This cover closes the front left of a measuring machine below its work deck. From the machine's front left floor corner (x right, y back, z up), it follows the left face from y 552, a 45° corner cut of 155 mm, and the front to a wall at x 512. It stands on a skirt at z 600 and carries a 2 mm deck plate with its top at z 892. Granite lies at least 30 mm behind the faces, up to z 690. Left face, as (y, z): 22 mm panel devices at (313, 836), (320, 786), (274, 790) and (235, 790); a 32 x 42 rocker at (235, 836); a 76 x 60 cable port at (495, 645); M6 fixing points at (280, 660) and (400, 660). In front, a joystick pocket 256 mm wide, centred on x 341, opens above z 753. The wall is screwed on with M5 at y 15, z 720 and 850. It needs an earth point. 40 a year.

One 2 mm DC01 blank, cut by laser and folded, wraps all three faces, so there is no seam at the cut corner. All openings are cut in the flat.

The sheet is 290 mm high, which brings its top to the deck plate's underside at z 890. Lips of 25 mm turn inward at top and bottom. The upper one gives the deck plate a ledge to be welded to; the lower one stiffens the edge and stays 5 mm clear of the granite. The upper lip is cut away over the joystick pocket.

At the right end a 25 mm return lies against the wall. It has holes for two M5 clinch nuts, because 2 mm of sheet is too thin for a thread. Device holes are 22.3 mm. Two 6.6 mm holes take the M6 screws, and a 6 mm hole takes a press-in earth stud. It is powder coated after welding to the deck.

CAD program (build123d, mm):

```python
"""Apron. Its z = 0 is the lower edge, 600 above the floor; x and y are measured from the machine's front left corner."""

import math
from collections import defaultdict
from build123d import *

WIDTH, DEPTH, HEIGHT = 1140, 1015, 2134
BAY_X, BAY_Y = 512, 552  # the two walls of the work bay
CORNER = 155  # cut corner at the table
WAIST_Z = 600
PANEL_TOP = 2013
SHEET = 2
BEND_R = 2
LIP = 25
DECK_Z = 892
POCKET_X, POCKET_W, POCKET_Z, POCKET_SLOPE = 341, 256, 750, 60
PORT_Y, PORT_Z, PORT_W, PORT_H = 495, 645, 76, 60  # cable way from the cabinet
DEVICE_HOLE = 22.3
CABINET_X = -565
CABINET_Y = 364
CABINET_Z = 38
CABINET_W = 560
CABINET_D = 663
HEADS = {
    "ISO4762": {3: (5.5, 3, 2.5), 4: (7, 4, 3), 5: (8.5, 5, 4), 6: (10, 6, 5), 8: (13, 8, 6), 10: (16, 10, 8), 12: (18, 12, 10), 16: (24, 16, 14)},
    "ISO7380": {3: (5.7, 1.65, 2), 4: (7.6, 2.2, 2.5), 5: (9.5, 2.75, 3), 6: (10.5, 3.3, 4)},
}
CAP, BUTTON = HEADS
CLEARANCE = {3: 3.4, 4: 4.5, 5: 5.5, 6: 6.6, 8: 9, 10: 11, 12: 13.5, 16: 17.5}
CLINCH = {3: (4.2, 6.3, 1.5), 4: (5.4, 7.9, 2), 5: (6.4, 8.7, 2), 6: (8.7, 11, 4)}  # self-clinching nuts: shank, body, height
STUD_D = 6
STUD_INSET = 16
RIGHT, LEFT, BACK, FRONT, UP, DOWN = (1, 0, 0), (-1, 0, 0), (0, 1, 0), (0, -1, 0), (0, 0, 1), (0, 0, -1)
STANDING = (Align.CENTER, Align.CENTER, Align.MIN)
CUT = Mode.SUBTRACT


def facing(point, normal, along=None):
    """A place whose z axis is the normal; on an upright face its y axis points up."""
    along = along or (Vector(UP).cross(Vector(normal)) if normal[0] or normal[1] else RIGHT)
    return Location(Plane(point, x_dir=along, z_dir=normal))


def pair(apart, middle=0):
    return middle - apart / 2, middle + apart / 2


SCREW_PLACES = defaultdict(list)


class Screws:
    """Like screws at one joint. Each mouth lies on the tapped face, z toward the head, which bears grip above it in a counterbore sink deep."""

    def __init__(self, d, length, grip, mouths, sink=0, head=CAP):
        self.d, self.length, self.grip, self.mouths, self.sink, self.head = d, length, grip, mouths, sink, head
        self.sink_d = math.ceil(HEADS[head][d][0] + 1)
        places = SCREW_PLACES[head, d, length]
        self.names = [f"{screw_name(head, d, length)}-{len(places) + k + 1}" for k in range(len(mouths))]
        places += [mouth * Pos(0, 0, grip) for mouth in mouths]


def screw_name(head, d, length):
    return f"{'Cap' if head == CAP else 'Button'} screw M{d}x{length}"


APRON_AT = Pos(0, 0, WAIST_Z)
POCKET_AT = Pos(POCKET_X, 0, POCKET_Z) * Rot(POCKET_SLOPE, 0, 0)
JOG_PLATE_AT = POCKET_AT * Pos(2, 82)
STOP_BUTTONS = [JOG_PLATE_AT * Pos(63, 26, SHEET), facing((0, 313, 836), LEFT)]
OFF_BUTTON_AT = facing((0, 320, 786), LEFT)
ON_BUTTON_AT = facing((0, 274, 790), LEFT)
FUSE_AT, DRIVE_SWITCH_AT = facing((0, 235, 790), LEFT), facing((0, 235, 836), LEFT)


def behind_skin(left=(), right=(), rear=(), heights=()):
    """Places on the inner face of the left, right and rear covers, looking outward."""
    return [place for z in heights for place in (*(facing((SHEET, y, z), LEFT) for y in left), *(facing((WIDTH - SHEET, y, z), RIGHT) for y in right),
                                                 *(facing((x, DEPTH - SHEET, z), BACK) for x in rear))]


APRON_SCREWS = Screws(6, 12, SHEET, behind_skin(left=(280, 400), heights=[660]), head=BUTTON)
APRON_END_SCREWS = Screws(5, 8, SHEET, [facing((BAY_X, 15, z), RIGHT) for z in (720, 850)], head=BUTTON)
CABINET_AT = Pos(CABINET_X, CABINET_Y, CABINET_Z)
CABINET_BACK = CABINET_Y + CABINET_D
CABINET_SIDE_X = CABINET_X + CABINET_W
PORTS = facing((CABINET_SIDE_X, PORT_Y, PORT_Z), RIGHT), facing((0, PORT_Y, PORT_Z), LEFT)
EARTH_STUDS = {"Cabinet side-1": facing((CABINET_SIDE_X, 400, 140), LEFT, DOWN), "Cabinet door-1": CABINET_AT * facing((0, 40, 120), RIGHT, DOWN),
               "Apron-1": facing((0, 420, 745), RIGHT, BACK), "Connector plate-1": facing((-390, CABINET_BACK + SHEET, 190), FRONT, DOWN),
               "Front skirt-1": facing((0, 640, 560), RIGHT, FRONT), "Rear skirt-1": facing((0, 730, 560), RIGHT, FRONT), "Roof-1": facing((110, 840, HEIGHT), DOWN),
               "Rear panel-1": facing((190, DEPTH - STUD_INSET, PANEL_TOP), DOWN), "Right panel-1": facing((WIDTH - STUD_INSET, 830, PANEL_TOP), DOWN, FRONT),
               **{host: facing((x, y, PANEL_TOP - SHEET), UP, inward) for host, x, y, inward in (  # in the top lips, under the roof
                   ("Tailstock wall-1", STUD_INSET, 640, RIGHT), ("Left panel-1", STUD_INSET, 780, RIGHT), ("Corner panel-1", WIDTH - STUD_INSET, 900, LEFT),
                   ("Front panel-1", WIDTH - STUD_INSET, 115, LEFT), ("Probe wall-1", BAY_X + STUD_INSET, 160, RIGHT))}}


def block(xs, ys, zs, mode=Mode.ADD):
    with Locations((xs[0], ys[0], zs[0])):
        Box(xs[1] - xs[0], ys[1] - ys[0], zs[1] - zs[0], align=Align.MIN, mode=mode)


def disc(d, zs, at=(Pos(),), mode=Mode.ADD):
    with Locations(*[place * Pos(0, 0, zs[0]) for place in at]):
        Cylinder(d / 2, zs[1] - zs[0], align=STANDING, mode=mode)


def slab(w, h, zs, r, at=(Pos(),), mode=Mode.ADD):
    """A rectangle with round corners, extruded at each place."""
    with BuildSketch(*[Plane(place * Pos(0, 0, zs[0])) for place in at]) as outline:
        RectangleRounded(w, h, r)
    extrude(outline.sketch, zs[1] - zs[0], mode=mode)


def seen_from(at, places):
    return [at.inverse() * place for place in places]


def clearance_holes(at, *groups):
    for screws in groups:
        mouths = seen_from(at, screws.mouths)
        disc(CLEARANCE[screws.d], (0, screws.grip), mouths, CUT)
        if screws.sink:
            disc(screws.sink_d, (screws.grip, screws.grip + screws.sink), mouths, CUT)


def clinch_holes(at, *groups, sheet=SHEET):
    for screws in groups:
        disc(CLINCH[screws.d][0], (-sheet, 0), seen_from(at, screws.mouths), CUT)


def stud_hole(at, host):
    disc(STUD_D, (0, SHEET), seen_from(at, [EARTH_STUDS[host]]), CUT)


def turn_at(a, b, c):
    """The angle, in radians, by which a line turns left at b."""
    u, v = Vector(b) - Vector(a), Vector(c) - Vector(b)
    return math.atan2(u.cross(v).Z, u.dot(v))


def left_of(a, b):
    return Vector(UP).cross(Vector(b) - Vector(a)).normalized()


def folded(points, zs, plane=Plane.XY, thickness=SHEET):
    """Sheet that follows the points, with the metal to their left and an inside radius of one thickness at each corner."""
    face = [Vector(p) for p in points]
    normals = [left_of(a, b) for a, b in zip(face, face[1:])]
    back = [p + (m + n) * (thickness / (1 + m.dot(n))) for p, m, n in zip(face, normals[:1] + normals, normals + normals[-1:])]
    with BuildSketch(plane.offset(zs[0])) as section:
        Polygon(*face, *back[::-1], align=None)
        for k in range(1, len(face) - 1):
            outer, inner = (face[k], back[k]) if turn_at(*face[k - 1:k + 2]) > 0 else (back[k], face[k])
            fillet(section.vertices().sort_by_distance(inner)[0], thickness)
            fillet(section.vertices().sort_by_distance(outer)[0], 2 * thickness)
    extrude(section.sketch, zs[1] - zs[0], dir=plane.z_dir)


def flange(a, b, outward, toward, width, mitres=(0, 0), grown=0):
    """A square flange on the edge a to b of a sheet's outer face. Outward leads off the edge, toward along the flange; mitres draw its tip in."""
    a, b, outward, toward, bend = Vector(a), Vector(b), Vector(outward), Vector(toward), BEND_R + SHEET
    along, length = (b - a).normalized(), (b - a).length
    with BuildSketch(Plane(a + toward * bend, x_dir=outward, z_dir=toward.cross(outward))) as knee:
        Circle(bend)
        Circle(BEND_R, mode=CUT)
        Rectangle(bend, bend, align=Align.MIN, mode=Mode.INTERSECT)
    extrude(knee.sketch, length, dir=along)
    with BuildSketch(Plane(a + outward * BEND_R, x_dir=along, z_dir=along.cross(toward))) as leg:
        Polygon((-grown, bend), (length + grown, bend), (length + grown - mitres[1], width), (mitres[0] - grown, width), align=None)
    extrude(leg.sketch, SHEET, dir=outward)


def wall(points, height, sides, top=LIP, bottom=LIP):
    """An upright folded panel; the sides listed have mitred lips turned inward at the top and the bottom."""
    bend = BEND_R + SHEET
    folded(points, (bend, height - bend))
    turns = [0, *(math.tan(turn_at(*points[k - 1:k + 2]) / 2) for k in range(1, len(points) - 1)), 0]
    for k in sides:
        a, b = Vector(points[k]), Vector(points[k + 1])
        along = (b - a).normalized()
        start, end = a + along * (bend * abs(turns[k]) + 1), b - along * (bend * abs(turns[k + 1]) + 1)
        for z, outward, width in ((height - bend, UP, top), (bend, DOWN, bottom)):
            mitres = [max(turns[corner], 0) * (width - bend) * (side in sides) for corner, side in ((k, k - 1), (k + 1, k + 1))]
            flange(start + Vector(0, 0, z), end + Vector(0, 0, z), outward, left_of(a, b), width, mitres)


def cable_port(at):
    slab(PORT_W, PORT_H, pair(20), 10, seen_from(at, PORTS[1:]), CUT)


def device_holes(at, places):
    disc(DEVICE_HOLE, (-2 * SHEET, 0), seen_from(at, places), CUT)


top = DECK_Z - SHEET - WAIST_Z
with BuildPart() as apron:
    wall([(0, BAY_Y - 0.5), (0, CORNER), (CORNER, 0), (BAY_X, 0), (BAY_X, LIP)], top, range(3))
    block(pair(POCKET_W, POCKET_X), (0, LIP), (POCKET_Z + 3 - WAIST_Z, top), CUT)
    block(pair(POCKET_W + 2 * SHEET, POCKET_X), (0, LIP), (top - BEND_R - SHEET, top), CUT)
    device_holes(APRON_AT, [STOP_BUTTONS[1], OFF_BUTTON_AT, ON_BUTTON_AT, FUSE_AT])
    slab(32, 42, (-SHEET, 0), 0.5, seen_from(APRON_AT, [DRIVE_SWITCH_AT]), CUT)
    cable_port(APRON_AT)
    stud_hole(APRON_AT, "Apron-1")
    clearance_holes(APRON_AT, APRON_SCREWS)
    clinch_holes(APRON_AT, APRON_END_SCREWS)

result = apron.part
```
